Design the cover that closes a stack of five 100 mm wafers in a critical point dryer, shields the top wafer and keeps the stack down while liquid flows in; 40 a year are needed. It rests on the top spacer ring, whose bore is 96 mm, inside a pocket of 101 mm bore; from that ring's upper face the top wafer is 3 mm down, the holder's rim 5.4 mm up and the chamber's lid 6.4 mm up. Fluid reaches the wafers through slots in the holder's side, first as alcohol and then as liquid CO2 of up to about 1.0 g/ml, between -10 and 50 °C.

Weight is what this part has to supply, and it must still have it when submerged. PTFE, at 2.2 g/ml, sinks in both liquids and is attacked by neither. Polypropylene, at about 0.9 g/ml, could float in the cold CO2.

The disc is 100.4 mm across and 5 mm thick, or 39.6 ml. In liquid CO2 it still presses with 39.6 x (2.2 - 1.0) = 48 g, about as much as the five 10 g wafers together. The thickness uses most of the 6.4 mm under the lid and leaves 1.4 mm, so the lid never clamps the stack.

The diameter leaves 0.3 mm all round in the pocket, so the disc drops in by hand yet stays centred on the ring. It has no holes: the fluid comes in from the side, and an opening would expose the top wafer. A plain disc is milled from sheet without any tooling of its own.

The part in build123d (millimetres):

```python
"""Holder cover. Shields the top wafer and weighs the stack down."""

from build123d import *

UP = (0, 0, 1)
ORIGIN = (0, 0, 0)


def at(origin, z=UP, x=None):
    """The place of a piece whose own z and x point along z and x."""
    return Location(Plane(origin, x_dir=x, z_dir=z))


WAFER_POCKET = 101
SPACER_D = WAFER_POCKET - 0.6
HOLDER_COVER_T = 5


def rod(d, length, start=ORIGIN, along=UP, mode=Mode.ADD):
    with Locations(at(start, along)):
        Cylinder(d / 2, length, align=(Align.CENTER, Align.CENTER, Align.MIN), mode=mode)


with BuildPart() as part:
    rod(SPACER_D, HOLDER_COVER_T)

result = part.part
```
